Inside a drone's battery, two stacks of pouch cells must not rattle against the lid, yet must be free to swell as they age. Soft pieces between stack and lid do this, two on each stack.

- A stack is 104 mm wide, 240 mm long and weighs 6.3 kg.
- When new, its top lies 14.8 mm under the lid. Over its life it may rise by 12 mm.
- The lid's ceiling is flat over the inner 94 mm of the stack's width. Beyond that it curves down.
- The pieces must come off with the lid.
- Pressure on the cells should stay low, also late in life.
- 0 to 35 °C outside, warmer within.
- 200 a year.

A full sheet of foam would press on the whole stack and push back hard once the cells swell. Two strips, 20 mm wide and 210 mm long, cover 8,400 of its 24,960 mm², about a third, and leave the rest free to rise.

The strips are 20 mm thick, so the closed lid squeezes them to 14.8 mm. They press on the cells from the first day and take up the tolerance of stack and case. After 12 mm of swelling only 2.8 mm is left, which calls for a light foam that packs down almost flat. The grade, and how it holds its spring when warm, are to be tested.

At 20 mm wide, both strips find room on the flat of the ceiling, near the stack's two long sides, so it cannot tip. They are cut by laser from sheet, with corners of 4 mm radius. No tool is needed.

CAD program (build123d, mm):

```python
"""Cell pad."""

from build123d import *

PAD_SIZE = (20, 210, 20)


def across(axis, at):
    return {"X": Plane.YZ.offset(at), "Y": Plane.XZ.offset(-at), "Z": Plane.XY.offset(at)}[axis]


def outline(corners, plane=Plane.XY):
    """A sketch through the corners; a third number rounds that corner."""
    turn = sum(a[0] * b[1] - a[1] * b[0] for a, b in zip(corners, [*corners[1:], corners[0]]))
    with BuildSketch(plane) as sketch:
        Polygon(*[c[:2] for c in corners[:: 1 if turn > 0 else -1]], align=None)
        for c in corners:
            if len(c) > 2 and c[2]:
                fillet(sketch.vertices().sort_by_distance((c[0], c[1], 0))[0], c[2])
    return sketch.sketch


def box(u0, u1, v0, v1, r=0):
    return [(u0, v0, r), (u1, v0, r), (u1, v1, r), (u0, v1, r)]


def centred(w, h, r=0):
    return box(-w / 2, w / 2, -h / 2, h / 2, r)


def pad(axis, shape, a, b, mode=Mode.ADD):
    sketch = outline(shape) if isinstance(shape, list) else shape
    extrude(across(axis, min(a, b)) * sketch, abs(b - a), dir=getattr(Axis, axis).direction, mode=mode)


with BuildPart() as foam:
    pad("Z", centred(*PAD_SIZE[:2], 4), 0, PAD_SIZE[2])

result = foam.part
```
